Plates of 55 x 46 x 14 mm slide lengthwise down a 34 degree chute, and this part guides them along the front edge. It also clamps a loose 0.5 mm liner onto the chute's 1 mm steel floor.

Measure from the foot of the slope, on its middle line. The floor is 249 mm long and 60 mm wide, and bends to level at the foot. Its M3 screws come up from below at 25, 155 and 232 mm along the slope, 27 mm from the middle line; they reach up to 6.5 mm above the liner. The plates need about 1 mm of play at each side.

At most four plates of 50 g lean on one another here, so loads are slight. We need 30 a year. The edge must not catch a plate.

A straight bar does all of this. It is 6 x 12 mm flat bar in 6061, sawn to 248 mm, then drilled and tapped in a jig.

With its middle 27 mm from the chute's line, its inner face lies at 24 mm. That gives a 46 mm plate 1 mm of play, and the outer face is flush with the floor's edge. The height of 12 mm guides most of the plate's 14 mm edge.

The bar starts 1 mm up the slope, clear of the bend line, and runs to the mouth in one piece, so there is no joint to catch a plate. Its full length presses the liner down.

Three M3 threads, 8 mm deep, take the 6.5 mm of screw. With the tap's run-out the holes are 9.5 mm deep, so the top face stays closed.

The part in CadQuery (millimetres):

```python
"""Front chute side. x runs up the slope from its foot; y = 0 is the bar's own middle, 27 mm in front of the chute's middle line, and z = 0 is the liner's top."""

import cadquery as cq

PITCH = {2: 0.4, 2.5: 0.45, 3: 0.5, 4: 0.7, 5: 0.8, 6: 1}
RUN_OUT = 3  # pitches of tap hole under a blind thread
CHUTE_L = 249
SIDE_T, SIDE_H, SIDE_FROM = 6, 12, 1
SIDE_HOLES = (25, 232)
STRUT_HOLE = 155
SIDE_THREAD = 8


def tapped(points, d, depth):
    """A blind thread and the tap hole under it."""
    thread = cq.Workplane("XY").pushPoints(points).circle(d / 2).extrude(depth)
    tap_hole = (
        cq.Workplane("XY")
        .pushPoints(points)
        .circle((d - PITCH[d]) / 2)
        .extrude(depth + RUN_OUT * PITCH[d])
    )
    return thread.union(tap_hole)


side = (
    cq.Workplane("XY", origin=(SIDE_FROM, 0, 0))
    .box(CHUTE_L - SIDE_FROM, SIDE_T, SIDE_H, centered=(False, True, False))
    .cut(tapped([(x, 0) for x in (*SIDE_HOLES, STRUT_HOLE)], 3, SIDE_THREAD))
)

result = side
```
